Job: a hollow post on a robot's base that carries the lower end of a cable conduit. The conduit swings above it as the arm turns; a bought swivel fitting takes the rotation.

From the flat seat on the base's roof (z = 0, 42 mm across):
- below: a plain 32 mm hole through 11 mm of roof, with an M5 set screw coming in from the side at z −5.5
- above: the fitting's face at z 67; its thread is M32 × 1.5, 12 mm long, with a 25 mm bore
- twelve leads pass through and need that 25 mm all the way; a rubber grip, 25.8 mm across and 10 mm long, is squeezed in from below

The fitting is tightened on the bench. Once the leads are in, the post can't be turned. Conduit and leads weigh about 0.4 kg. Indoor use, 500 a year.

Since the post can't turn on fitting, its foot is a plain spigot, 31.96 mm across and 12 mm long, that drops into the roof. A pocket 5.2 mm across and 2 mm deep takes the set screw's tip, which stops both lifting and turning. It leaves 1.5 mm of wall to the bore. At 3 N m the screw would press with about 3 kN and could push that wall in, so it is tightened to only 1 N m, about 1 kN, and held by threadlocker.

The shape is round about one axis, so it is turned from 6061-T6 bar, then milled and powder coated with the fits masked.

The 25 mm bore runs straight through, with a 1 mm chamfer below that leads the rubber grip in. At the top the M32 thread is 13 mm deep, 1 mm more than the fitting needs, and ends in a 3 mm relief. The bore meets that relief at z 51, in an edge rounded to a 1 mm radius. The leads lie within 1 mm of it and twist there as the arm turns, and three of them carry 220 V; a sharp edge could cut into their insulation.

The stem is milled to a hexagon 36 mm across flats over its 49 mm length. A spanner or vice holds it there while the fitting is tightened. Above it the post widens to a 60 mm collar.

The part in CadQuery (millimetres):

```python
"""Conduit post. The foot of the cable unit: it takes the swivel fitting in M32 x 1.5, and plugs into the base without turning."""

import math

import cadquery as cq

FIT = 0.04  # play on a pilot's diameter, taken off the shaft
BOX_REAR = 127
POST_X, SPOT_Z = 105, 162
GLAND_D = 32
GLAND_L = 12
GLAND_BORE = 25
POST_D, POST_COLLAR_D, POST_CONE_Z, POST_COLLAR_Z, POST_Z, POST_CHAMFER, POST_FLATS = 40, 60, 211, 218, 229, 2, 36
RELIEF_W, RELIEF_IN = 3, 0.3  # the thread's relief
BORE_ROUND = 1  # on the bore's edge at the relief, where the leads twist
SPIGOT_D, SPIGOT_L, POST_SCREW_Z, POST_SCREW_L, POST_POCKET_D = 32, 12, 156.5, 8, 5.2  # the post plugs into the roof; an M5 set screw from the side bears in its pocket

thread, spigot, bore, stem, collar = GLAND_D / 2, (SPIGOT_D - FIT) / 2, GLAND_BORE / 2, POST_D / 2, POST_COLLAR_D / 2
cone, under, top, edge = POST_CONE_Z - SPOT_Z, POST_COLLAR_Z - SPOT_Z, POST_Z - SPOT_Z, POST_CHAMFER
end = top - GLAND_L - 1

post = (
    cq.Workplane("XZ")
    .polyline([(bore + 1, -SPIGOT_L), (spigot - 1, -SPIGOT_L), (spigot, 1 - SPIGOT_L), (spigot, 0), (stem, 0), (stem, cone),
               (collar - edge, under), (collar, under + edge), (collar, top - edge), (collar - edge, top), (thread, top), (thread, end), (thread + RELIEF_IN, end),
               (thread + RELIEF_IN, end - RELIEF_W), (bore, end - RELIEF_W), (bore, 1 - SPIGOT_L)])
    .close()
    .revolve(360, (0, 0, 0), (0, 1, 0))
)
relief_edge = cq.selectors.BoxSelector(
    (-bore - 0.5, -bore - 0.5, end - RELIEF_W - 0.1),
    (bore + 0.5, bore + 0.5, end - RELIEF_W + 0.1),
    boundingbox=True,
)
post = post.edges(relief_edge).fillet(BORE_ROUND)

pocket = (
    cq.Workplane("YZ", origin=(BOX_REAR - POST_X, 0, POST_SCREW_Z - SPOT_Z))
    .circle(POST_POCKET_D / 2)
    .extrude(-POST_SCREW_L)
)
flats = (
    cq.Workplane(cq.Plane(origin=(0, 0, 0), xDir=(0, 1, 0), normal=(0, 0, 1)))
    .circle(collar)
    .polygon(6, POST_FLATS / math.cos(math.radians(30)))
    .extrude(cone)
)

result = post.cut(pocket).cut(flats)
```
